Eight pivots carry the floating cutting head of a mower, and each needs a pin: 240,000 a year.

At every pivot a glass-filled plastic cheek stands beside a nylon arm 4 mm thick. The cheek is 4.2 mm thick at its foot, but its draft leaves 4.0 to 3.1 mm at the pivots, with 0.4 to 0.85 mm between cheek and arm. The cheek's hole is a hexagon 4.84 mm across flats, with a lead-in on the arm's side that ends 1.1 mm from the arm, and should hold the pin still. The arm's eye is round, 5.15 mm, and turns through 23° on it. The pin goes in from the arm's side. There is free space of 5 mm beyond the cheek and 3 mm beyond the arm.

The worst load is 185 N across the pin, when the head is driven against a root. The pivots lie inside the closed hull, where damp air can condense. The pin must not work its way out in years of vibration, and has to come out for repair.

At 240,000 a year a headed pin beats a turned one: wire is cut, upset and grooved with almost no waste. I take 304 stainless because condensation would rust plain steel.

The shank is 5 mm. That leaves 0.15 mm in the arm's eye for turning, and 0.16 mm of squeeze across the cheek's flats. The hexagon's flats yield where a full round press fit might split the plastic.

The load acts in the middle of the eye, 1.1 + 2 = 3.1 mm outside the cheek's grip. 185 N × 3.1 mm on a 5 mm section is 47 MPa, far below yield, so fit and handling set the diameter.

An 8 mm head, 1.8 thick, keeps the arm on. At the other end a groove of 4 mm diameter takes a standard E-clip, in case the press fit relaxes. From head to groove is 8.9 mm: the stack of 8.4 to 7.95 mm plus 0.5 to 0.95 of play, so the arm is never pinched. The tip is chamfered to find the hexagon.

CAD program (CadQuery, mm):

```python
"""Arm pin."""

import cadquery as cq

PIVOT_D = 5
ARM_PIN = (PIVOT_D, 8.9, 8, 4)  # shank, grip, head, groove


def pin_profile(d, grip, head, groove, width=0.75):
    """A headed pin with a groove for an E-clip, as (r, z); the head bears on z = 0."""
    r, end = d / 2, -grip - 2.8
    return [
        (0, end),
        (r - 0.5, end),
        (r, end + 0.5),
        (r, -grip - width),
        (groove / 2, -grip - width),
        (groove / 2, -grip),
        (r, -grip),
        (r, 0),
        (head / 2, 0),
        (head / 2, 1.4),
        (head / 2 - 0.4, 1.8),
        (0, 1.8),
    ]


profile = pin_profile(*ARM_PIN)

result = (
    cq.Workplane("XZ")
    .polyline(profile)
    .close()
    .revolve(360, (0, 0, 0), (0, 1, 0))
)
```
